A small toy motor needs its driving gear. Distances are from the motor's front face, along its shaft.

The shaft is smooth steel, 0.8 mm in diameter, and ends at 4.0 mm. A bearing boss takes up the first 0.5 mm. The housing wall that holds the motor reaches to 1.25 mm, and its opening round the shaft is only 2.6 mm wide. The gear is pushed on from the free end and must not slip at 0.07 mN·m. It turns at up to 10,000 rpm, dry.

It drives an acetal wheel of 21 teeth, module 0.4, 20° pressure angle, profile shift −0.3, at 5.8 mm centres; the ratio is 2.625. The wheel is 9.06 mm across its tips and 6.96 mm across its roots, with its teeth thinned for backlash. It lies from 2.0 to 3.3 mm, but floats 0.3 mm either way, and its axis can wander by 0.1 mm.

Yearly need: 200,000.

The ratio fixes 8 teeth, few enough for weak roots, so I shift the profile by +0.3 to match the wheel's −0.3. The tips come to 4.24 mm and the roots to 2.14 mm, which leaves 0.2 mm under the wheel's tips, or 0.1 mm when its axis wanders inward.

The gear is moulded in PA6, which runs well against acetal without grease and is tough enough to be pressed on. A plain tight bore would strain the thin ring under the teeth and depend on hundredths. Instead the bore is 0.9 mm, with three small ribs that crush on the shaft, 0.05 mm each. A cone at the motor end leads the shaft in.

At 2.4 mm wide it reaches from 1.6 to 4.0 mm. That clears the boss and the housing wall, ends flush with the shaft, and covers the wheel wherever it floats.

CAD program (FreeCAD, mm):

```python
"""Pinion. z = 0 is its motor end, 1.6 mm from the motor's front face; z points to the shaft's free end."""

import math
import FreeCAD as App
import Part
from FreeCAD import Vector

SIDES = (1, -1)
CRUSH = 0.1
RELIEF = 0.05
MOTOR_SHAFT = 0.8
MODULE = 0.4
PINION_TEETH = 8
SHIFT = 0.3
ROOT_ROOM = 0.2
LONG_TIPS = 0.05
PINION_WIDTH = 2.4


def gear_outline(teeth, shift, thinner, longer, deeper, flare):
    """Involute teeth of 20 degrees, one of them on -x."""
    pitch, pressure = MODULE * teeth / 2, math.radians(20)
    base, tip, root = pitch * math.cos(pressure), pitch + MODULE * (1 + shift) + longer, pitch - MODULE * (1 - shift) - deeper
    thick = (MODULE * (math.pi / 2 + 2 * shift * math.tan(pressure)) - thinner) / (2 * pitch)

    def half_angle(r):
        roll = math.acos(min(base / r, 1))
        return thick + math.tan(pressure) - pressure - math.tan(roll) + roll

    foot = half_angle(base) + flare / root

    def at(r, angle):
        return Vector(r * math.cos(angle), r * math.sin(angle), 0)

    edges = []
    for k in range(teeth):
        middle, step = math.pi + 2 * math.pi * k / teeth, 2 * math.pi / teeth
        for s in SIDES:
            edges.append(Part.Arc(*(at(r, middle + s * half_angle(r)) for r in (base, (base + tip) / 2, tip))).toShape())
            edges.append(Part.LineSegment(at(root, middle + s * foot), at(base, middle + s * half_angle(base))).toShape())
        edges.append(Part.Arc(at(tip, middle - half_angle(tip)), at(tip, middle), at(tip, middle + half_angle(tip))).toShape())
        edges.append(Part.Arc(at(root, middle + foot), at(root, middle + step / 2), at(root, middle + step - foot)).toShape())
    return Part.Face(Part.Wire(Part.sortEdges(edges)[0]))


r = MOTOR_SHAFT / 2
pinion = gear_outline(PINION_TEETH, SHIFT, 0, 0, ROOT_ROOM + LONG_TIPS, 0).extrude(Vector(0, 0, PINION_WIDTH))

# three ribs crush on the motor's smooth shaft
bore = Part.makeCylinder(r + RELIEF, PINION_WIDTH)
corners = [Vector(r + 0.1 + 0.3 * math.cos(math.radians(a)), 0.3 * math.sin(math.radians(a)), 0) for a in (180, 300, 60)]
rib = Part.Face(Part.makePolygon(corners + corners[:1])).extrude(Vector(0, 0, PINION_WIDTH))
for angle in (0, 120, 240):
    bore = bore.cut(rib.rotated(Vector(0, 0, 0), Vector(0, 0, 1), angle))
# the seam lies between two ribs
core = Part.makeCylinder(r - CRUSH / 2, PINION_WIDTH).rotated(Vector(0, 0, 0), Vector(0, 0, 1), 60)
bore = bore.fuse(core).removeSplitter()

pinion = pinion.cut(bore)
pinion = pinion.cut(Part.makeCone(r + 0.2, r - CRUSH - 0.05, 0.5)).removeSplitter()

result = pinion
Part.show(result)
```
